- Foot of a robot arm; carries the first turning joint. Heights are from the stand, angles from one bolt.
- Stand: four M8 × 25 bolts on Ø132, about 9.5 into the steel; two Ø8 dowels on Ø132 at −45° and 135°.
- Joint on top, at 80: Ø116 body, Ø86 spigot 3 long, twelve M4 on Ø102 from 15° (7 of thread), Ø4 dowel on Ø102 at 90°. Wires pass down the middle.
- Below: a Ø105 × 1.9 plate closes the hollow, on three M3 × 8 on Ø92 from 90°. Its supply socket hangs 36.5 below it.
- A 9 mm cable enters at the foot at −135°, over a bar 28.5 × 8.5 × 3 with two M3 cap screws 19 apart.
- One M4 earth screw beside the cable.
- A zero mark for the joint at −90°, in the outer edge at 80.
- Load: 265 N m of tilt, 195 N m of twist.
- IP54, knocks, 2,000 a year.

A hollow cone joins the wide bolt circle to the narrower joint, and at 2,000 a year a permanent mould pays. I cast it in A356 and machine the faces. The outside goes from Ø149 at the rim to Ø116 at 64 up.

The hollow opens downward with 2° of draft. A ledge at 40 takes the closing plate and leaves the socket 1.6 clear of the stand. Three ribs above it hold the M3 threads; they end flush with the hole in the roof, so the core still draws. Higher up the hollow narrows to Ø93, which keeps 11.5 of wall to feed the 12 mm roof as it freezes. The M4 holes are drilled 9.2 deep and stay blind.

Pockets in the cone let the M8 heads down onto Ø15.5 spot faces. The worst bolt sees about 1.2 kN from the tilt. The cable's notch is arched, and a 7 mm recess across it takes the bar and its screw heads.

The model, in CadQuery:

```python
"""Base."""

import math
import cadquery as cq

PITCH = {2: 0.4, 2.5: 0.45, 3: 0.5, 4: 0.7, 6: 1, 10: 0.75, 12: 1, 14: 1}  # ISO metric; fine from M10
CLEARANCE_HOLE = {2: 2.4, 2.5: 2.9, 3: 3.4, 4: 4.5, 8: 9}
LEAD_IN = 0.5  # chamfer on bores and spigots
EDGE = 0.3  # broken edge
PIN_FIT = 0.02
STOCK = 1.5  # on cast faces that are machined
TICK_D, TICK_DEPTH, TICK_LENGTH = 1.6, 0.5, 3.5  # zero marks at the seams

# large joint
BARREL = 116
PORT_PLATE = 12
# face between a joint and the next link
FACE_M = 4  # main screws
FACE_PCD = 102
FACE_N = 12
FACE_GRIP = 7  # thread that the screws take up
PILOT = 86
DOWEL_ANGLE = 90
DOWEL_IN = 5.5
PILOT_DEPTH = 5

BASE_D, BASE_RIM, BASE_CONE, BASE_H = 149, 17, 64, 80
BASE_PCD = 132
BASE_BOLTS = 4
BASE_BOLT_M = 8
POCKET_R, POCKET_FLARE, POCKET_FLOOR, POCKET_LEAN = 6.3, 50, 16.5, 1.5
SPOT_FACE_D, SPOT_FACE_DEPTH = 15.5, 1  # takes a bare head or an ISO 7092 washer
NOTCH_W, NOTCH_H, NOTCH_ANGLE = 9.5, 14, -135  # way in for the supply cable, 9 across
NOTCH_RISE = 0.125  # its roof rises toward the supply socket's axis
CLAMP_R, CLAMP_Z, CLAMP_L, CLAMP_W, CLAMP_T, CLAMP_PLAY = 64.5, 7, 28.5, 8.5, 3.04, 1  # a bar presses the cable into the notch
CLAMP_SPAN, CLAMP_M, CLAMP_SCREW = 19, 3, 10
EARTH_ANGLE, EARTH_Z, EARTH_M, EARTH_L, EARTH_WASHER = -116, 8, 4, 8, (4.3, 9, 0.8)
BASE_TICK_ANGLE = -90
BASE_DOWEL_D, BASE_DOWEL_DEPTH, BASE_DOWEL_ANGLE = 8, 10, -45
BASE_ROOM, BASE_NECK, BASE_LEDGE, BASE_DRAFT = 109, 101, 40, 2
BASE_THROAT = 93  # the hollow narrows with the cone, so that the wall stays thick enough to feed the roof as it freezes
CLOSING_T = 1.9
CLOSING_SCREWS = 3
CLOSING_M = 3
CLOSING_L = 8
CLOSING_PCD, CLOSING_ANGLE, CLOSING_BOSS = 92, 90, 10  # the screws stand on ribs, clear of the wall for the tap's chuck


def chamfered(corners):
    """Points (r, z) of a half section from its corners (r, z) or (r, z, chamfer)."""
    points = []
    for k, (r, z, *size) in enumerate(corners):
        for near in (corners[k - 1], corners[(k + 1) % len(corners)]) if size else ():
            share = size[0] / math.dist((r, z), near[:2])
            points.append((r + (near[0] - r) * share, z + (near[1] - z) * share))
        if not size:
            points.append((r, z))
    return points


def turned(corners):
    """A solid of revolution about Z from its half section."""
    return cq.Workplane("XZ").polyline(chamfered(corners)).close().revolve(360, (0, 0, 0), (0, 1, 0))


def polar(r, angle):
    return r * math.cos(math.radians(angle)), r * math.sin(math.radians(angle))


def circle_of(pcd, count, start=0):
    """Places on a bolt circle."""
    return [polar(pcd / 2, start + 360 * k / count) for k in range(count)]


def level(z):
    return cq.Plane(origin=(0, 0, z), xDir=(1, 0, 0), normal=(0, 0, 1))


def radial(r, angle, z):
    """A plane on a cylinder, with its normal pointing outward and its x upward."""
    return cq.Plane(origin=(*polar(r, angle), z), xDir=(0, 0, 1), normal=(*polar(1, angle), 0))


def thread_depth(m, grip):
    return round(grip + 1.6 * PITCH[m], 1)


def drill_depth(m, grip):
    return round(grip + 3.2 * PITCH[m], 1)


def drill(part, plane, places, d, depth, way=-1):
    """Blind holes from a plane, against its normal or (way=1) along it."""
    return part.cut(cq.Workplane(plane).pushPoints(places).circle(d / 2).extrude(way * depth))


def tap(part, plane, places, m, grip, way=-1):
    """Blind tapped holes for screws that go in by grip."""
    part = drill(part, plane, places, m, thread_depth(m, grip), way)
    return drill(part, plane, places, m - PITCH[m], drill_depth(m, grip), way)


def joint_face(part, z):
    """Pilot bore, tapped holes and dowel hole that take a joint's output."""
    part = part.cut(turned([(0, z - PILOT_DEPTH), (PILOT / 2, z - PILOT_DEPTH), (PILOT / 2, z - LEAD_IN),
                            (PILOT / 2 + LEAD_IN, z), (0, z)]))
    part = tap(part, level(z), circle_of(FACE_PCD, FACE_N, 180 / FACE_N), FACE_M, FACE_GRIP)
    return drill(part, level(z), [polar(FACE_PCD / 2, DOWEL_ANGLE)], FACE_M - PIN_FIT, DOWEL_IN + 1)


def taper(height):
    return height * math.tan(math.radians(BASE_DRAFT))


def base_outline():
    return [(BASE_D / 2, 0, LEAD_IN), (BASE_D / 2, BASE_RIM), (BARREL / 2, BASE_CONE), (BARREL / 2, BASE_H, EDGE)]


def base_room():
    """The cast hollow, with the ledge and ribs for the closing plate. The ribs end flush with the hole in the roof, so that the core draws."""
    roof, hole = BASE_H - PORT_PLATE, PILOT / 2 - STOCK
    ribs = (
        cq.Workplane(level(BASE_LEDGE))
        .polarArray((CLOSING_PCD + CLOSING_BOSS) / 2, CLOSING_ANGLE, 360, CLOSING_SCREWS)
        .slot2D(2 * CLOSING_BOSS, CLOSING_BOSS)
        .extrude(roof - BASE_LEDGE + 1, taper=-BASE_DRAFT)
    )
    opening = turned([(0, 0), (hole + taper(roof), 0), (hole - taper(17), roof + 17), (0, roof + 17)])
    return (
        turned([(0, -5), (BASE_ROOM / 2 + taper(5), -5), (BASE_ROOM / 2 - taper(BASE_LEDGE), BASE_LEDGE),
                (BASE_NECK / 2, BASE_LEDGE), (BASE_THROAT / 2, roof, 2), (0, roof)])
        .cut(ribs)
        .union(opening)
    )


def bolt_pocket():
    apex, run = BASE_PCD / 2 - POCKET_R / math.sin(math.radians(POCKET_FLARE)), 25
    spread = run * math.tan(math.radians(POCKET_FLARE))
    across, along = polar(POCKET_R, POCKET_FLARE)
    return (
        cq.Workplane(level(POCKET_FLOOR))
        .moveTo(apex + run, -spread)
        .lineTo(apex + run, spread)
        .lineTo(BASE_PCD / 2 - along, across)
        .threePointArc((BASE_PCD / 2 - POCKET_R, 0), (BASE_PCD / 2 - along, -across))
        .close()
        .extrude(BASE_H - POCKET_FLOOR + 5, taper=-POCKET_LEAN)
    )


base = turned([(0, 0), *base_outline(), (0, BASE_H)]).cut(base_room())
pocket = bolt_pocket()
for k in range(BASE_BOLTS):
    base = base.cut(pocket.rotate((0, 0, 0), (0, 0, 1), 360 * k / BASE_BOLTS))

base_bolts = circle_of(BASE_PCD, BASE_BOLTS)
base = drill(base, level(BASE_CONE), base_bolts, SPOT_FACE_D, BASE_CONE - POCKET_FLOOR + SPOT_FACE_DEPTH)
base = drill(base, level(POCKET_FLOOR), base_bolts, CLEARANCE_HOLE[BASE_BOLT_M], POCKET_FLOOR)
base = drill(base, level(0), circle_of(BASE_PCD, 2, BASE_DOWEL_ANGLE), BASE_DOWEL_D, BASE_DOWEL_DEPTH, way=1)

# cable notch and its clamp
notch = cq.Workplane(radial(BASE_D / 2, NOTCH_ANGLE, 0)).slot2D(2 * NOTCH_H, NOTCH_W).val()
inward = cq.Vector(*polar(-1, NOTCH_ANGLE), NOTCH_RISE) * 25
base = base.cut(cq.Workplane(obj=cq.Solid.extrudeLinear(notch, [], inward)))
clamp_plane = cq.Plane(origin=(*polar(CLAMP_R, NOTCH_ANGLE), CLAMP_Z), xDir=(*polar(1, NOTCH_ANGLE), 0), normal=(0, 0, 1))
base = base.cut(cq.Workplane(clamp_plane).slot2D(CLAMP_L + CLAMP_PLAY, CLAMP_W + CLAMP_PLAY, 90).extrude(-CLAMP_Z))
base = tap(base, clamp_plane, circle_of(CLAMP_SPAN, 2, 90), CLAMP_M, CLAMP_SCREW - CLAMP_T, way=1)

base = tap(base, radial(BASE_D / 2, EARTH_ANGLE, EARTH_Z), [(0, 0)], EARTH_M, EARTH_L - EARTH_WASHER[2])
base = tap(base, level(BASE_LEDGE), circle_of(CLOSING_PCD, CLOSING_SCREWS, CLOSING_ANGLE), CLOSING_M, CLOSING_L - CLOSING_T, way=1)
base = joint_face(base, BASE_H)
base = drill(base, level(BASE_H), [polar((BARREL + TICK_D) / 2 - TICK_DEPTH, BASE_TICK_ANGLE)], TICK_D, TICK_LENGTH)

result = base
```
